Please design the upper shell of the left water tank of a window cleaning robot. Its floor is a separate part with a 3 ml sump; together they hold 25 ml. The user must see the level.

Datum: robot's centre, z up from the glass.
- Floor: x = -85 to -115.3, 88 mm long, R5 corners; welding face z = 42.5. It has the weld ridge, and a centring rib 1.6 mm inside its outline.
- Robot's cover: oblong opening 24.2 x 83.6 mm at (-101.5, 0). Its skin is at z = 57 as far as 97 mm from the middle, then falls on a 55 mm radius; the tank shows flush in it.
- Gasket: 2 mm wide, round the opening, seated at z = 50.1 and pressed from above.
- Silicone plug: head 17 x 31 x 1.5 mm at (-101.5, -20.7, 56.7), tilted 4.5 degrees outward; its 10.6 mm neck snaps under a 1.5 mm wall.

Yearly need: 60,000.

Polycarbonate lets the level show, welds ultrasonically and stands knocks. One moulding, open at the bottom, gives the shell its whole inside from a plain core.

It has two storeys. The lower fills the floor's outline up to z = 50.1; the upper is an oblong that rises through the cover and follows its crown. The step between them is the gasket's seat. With 1.5 mm walls the lower storey holds about 14 ml and the upper 9, which with the sump just makes the 25 ml.

The wall ends on the floor's ridge and just clears its centring rib, so the floor locates the shell for welding.

For the plug I sink an oblong seat 1.5 mm deep, tilted with the crown, so that its head lies flush along the middle. The head is flat and the crown is not, so its long edges stand proud, by 0.4 mm on the robot's inner side and 0.6 mm on the outer. The wall is carried down under the seat at 1.5 mm, with a 10 mm hole that the plug's neck fills tightly. Polycarbonate cracks from notches, and sharp corners in the seat and under it would be two of them, only 0.9 mm apart even with the seat drawn close to the head. So both are rounded 0.3 mm. The seat's floor is 17.6 x 31.6 mm, 0.3 mm wider than the head all round, so that the head's sharp lower edge clears the rounding; 0.95 mm of wall is left between the two corners. Under the crown, the groove between the seat's wall and the shell's side is only 0.7 mm wide at its narrowest, so the ceiling's outer corners are rounded 0.3 mm too. Those of the lower storey's ceiling have 0.75 mm.

CAD program (CadQuery, mm):

```python
"""Left tank."""

import math
import cadquery as cq

THIN = 1.5
DRAFT = 0.5
ROOT = 0.6
TOP = 57
CROWN_FLAT, CROWN_R = 97, 55
WINDOW_X, WINDOW_W, WINDOW_L = 101.5, 23.6, 83
TANK_IN, TANK_OUT, TANK_L, TANK_Z, TANK_SHOULDER = 85, 115.3, 88, 41, 50.1  # 25 ml
PLUG_L, PLUG_W, PLUG_T, FILLER_D = 31, 17, 1.5, 10
PLUG_AT, PLUG_TILT = (WINDOW_X, -20.7, 56.7), 4.5
PLUG_ROOT = 0.3  # radius of the inside corners round the plug's seat and under the crown; the groove between them has no room for more


def pillow(inset):
    """The crowned top, as a solid that ends inset under its skin."""
    r = CROWN_R - inset
    edge_z = TOP - CROWN_R + math.sqrt(r**2 - (TANK_OUT - CROWN_FLAT) ** 2)
    return (
        cq.Workplane("XZ")
        .moveTo(TANK_IN, TANK_Z)
        .lineTo(TANK_IN, TOP - inset)
        .lineTo(CROWN_FLAT, TOP - inset)
        .tangentArcPoint((TANK_OUT, edge_z), relative=False)
        .lineTo(TANK_OUT, TANK_Z)
        .close()
        .extrude(TANK_L / 2, both=True)
    )


def window_body(inset):
    return (
        cq.Workplane("XY", origin=(WINDOW_X, 0, TANK_SHOULDER - 2))
        .slot2D(WINDOW_L - 2 * inset, WINDOW_W - 2 * inset, 90)
        .extrude(TOP + 1 - (TANK_SHOULDER - 2), taper=DRAFT)
        .intersect(pillow(inset))
    )


def lower_body(inset):
    plan = (
        cq.Sketch()
        .rect(TANK_OUT - TANK_IN - 2 * inset, TANK_L - 2 * inset)
        .vertices()
        .fillet(5 - inset)
        .reset()
    )
    return (
        cq.Workplane("XY", origin=((TANK_IN + TANK_OUT) / 2, 0, TANK_Z + THIN))
        .placeSketch(plan)
        .extrude(TANK_SHOULDER - inset - (TANK_Z + THIN), taper=DRAFT)
    )


PLUG_PLACE = cq.Location(PLUG_AT, (0, PLUG_TILT, 0))


def plug_block(w, h, root, tip):
    """An oblong at the plug's place that narrows downward from root to tip."""
    return (
        cq.Workplane(cq.Plane(PLUG_PLACE))
        .workplane(offset=root)
        .slot2D(h, w, 90)
        .extrude(tip - root, taper=6)
    )


def under_crown(edge):
    """Whether an edge bounds the underside of the crown."""
    p = edge.positionAt(0.5)
    r = math.hypot(max(p.x - CROWN_FLAT, 0), p.z - (TOP - CROWN_R))
    return abs(r - (CROWN_R - THIN)) < 0.01 and abs(p.x - CROWN_FLAT) > 0.01


def make_right_tank():
    body = (
        window_body(0)
        .union(lower_body(0))
        .edges(
            cq.selectors.BoxSelector(
                (WINDOW_X - WINDOW_W / 2 - 0.5, -WINDOW_L / 2 - 0.5, TANK_SHOULDER - 0.2),
                (WINDOW_X + WINDOW_W / 2 + 0.5, WINDOW_L / 2 + 0.5, TANK_SHOULDER + 0.2),
                boundingbox=True,
            )
        )
        .fillet(ROOT)
    )
    room = (
        window_body(THIN)
        .union(lower_body(THIN).faces(">Z").edges().fillet(THIN / 2))
        .cut(plug_block(PLUG_W + 2.4, PLUG_L + 3, 1, -PLUG_T - THIN))
    )
    tank = body.cut(room).edges().filter(under_crown).fillet(PLUG_ROOT)

    # 0.3 wider than the head all round at its floor, so that the head clears the rounding
    seat = (
        plug_block(PLUG_W + 1.34, PLUG_L + 1.34, 2, -PLUG_T)
        .faces("<Z")
        .edges()
        .fillet(PLUG_ROOT)
    )
    filler = cq.Solid.makeCone(
        FILLER_D / 2, FILLER_D / 2 + 0.2, THIN + 0.2, cq.Vector(0, 0, -PLUG_T - THIN - 0.1)
    ).moved(PLUG_PLACE)
    return tank.cut(seat).cut(cq.Workplane(obj=filler))


def make_left_tank():
    return make_right_tank().mirror("YZ")


result = make_left_tank()
```
